We need the stub that joins a brush roller's undriven end to its bearing. The roller turns at 1,330 rpm. To clear hair, a cleaner pulls stub, bearing and housing out of the roller as one unit, without tools.

Datum is the bearing's inner end face. Outward lies a sealed 608 bearing, 8 mm bore and 7 mm wide, which must stay on the stub. Inward, an end cap and its play take the first 4 mm, and then comes the roller's aluminium core. Cap and core both have a hexagon bore, 10.3 mm across flats, and the core's runs on through its length. Nothing may stand out past the bearing's outer face. The housing isn't clamped: it lies in the slot of a 3 mm side plate, with 0.3 mm of play.

The stub carries up to 40 N across its axis and only the bearing's drag in torsion. It meets carpet dust and some damp. Quantity: 2,000 a year.

Since the roller's bore is a hexagon, I start from 10 mm hexagon bar and turn only what must be round. With 0.3 mm of play in the bore it slides in and out by hand, and it still turns with the roller. Stainless 303 machines freely and doesn't rust. In damp, though, the aluminium beside it can corrode, and the oxide would in time bind the hexagon, so stub and bore are wiped clean whenever the stub is out.

The hexagon is 20 mm long. Four of those pass the end cap, which leaves 16 in the core, longer than the bar is wide, so the play lets the stub tilt by only about 1° (0.3 in 16). The housing, loose in its slot, tilts with it and spares the bearing. Its tip is coned over 1.3 mm to find the bore.

The journal is 7 mm long, exactly the bearing's width, and 0.008 mm over its bore, so the bearing stays on when the unit is pulled. The step from hexagon to journal gives the inner ring its shoulder.

The part in FreeCAD (millimetres):

```python
"""Idle spindle. It pulls out of the roller by hand, with its bearing and housing, so that hair slides off."""

import math

import FreeCAD as App
import Part
from FreeCAD import Vector

JOURNAL_PRESS = 0.008
SPINDLE_AF = 10
ROLLER_BEARING = (8, 22, 7, 12.5)
IDLE_HOUSING = (4, 8, 1)
IDLE_SPINDLE = (20, ROLLER_BEARING[2])


def turned(profile):
    """A profile of (radius, z) revolved about z."""
    points = [Vector(r, 0, z) for r, z in profile]
    section = Part.Face(Part.makePolygon(points + points[:1]))
    return section.revolve(Vector(0, 0, 0), Vector(0, 0, 1), 360)


HEXAGON_TIP = (4.5, 1.5)  # the lead-in cone's radius at the tip, and its length; the bar's corners, at radius 5.77, meet it after 1.27


def journal(long, bearings):
    """From the spindle's outer end to its hexagon. This one is all bearing seat; only a longer one would get a slip fit beyond it."""
    slip, seat, step = ROLLER_BEARING[0] / 2 - 0.01, (ROLLER_BEARING[0] + JOURNAL_PRESS) / 2, bearings * ROLLER_BEARING[2] + 0.5
    if long < step:
        return [(seat - 0.5, long), (seat, long - 0.5), (seat, 0)]
    return [(slip - 0.5, long), (slip, long - 0.5), (slip, step + 0.5), (seat, step), (seat, 0)]


def spindle(hexagon, long, bearings):
    """Hexagon bar along z: below z = 0 it plugs into the roller, and above it runs in the bearings."""
    r, lead = HEXAGON_TIP
    corner = SPINDLE_AF / 2 / math.cos(math.radians(30))
    points = [Vector(corner * math.cos(math.radians(60 * i)), corner * math.sin(math.radians(60 * i)), -hexagon) for i in range(6)]
    bar = Part.Face(Part.makePolygon(points + points[:1])).extrude(Vector(0, 0, hexagon))
    bar = bar.common(turned([(0, -hexagon), (r, -hexagon), (r + lead, lead - hexagon), (r + lead, 0), (0, 0)]))
    return bar.fuse(turned([(0, long), *journal(long, bearings), (0, 0)])).removeSplitter()


result = spindle(*IDLE_SPINDLE, IDLE_HOUSING[2])
Part.show(result)
```
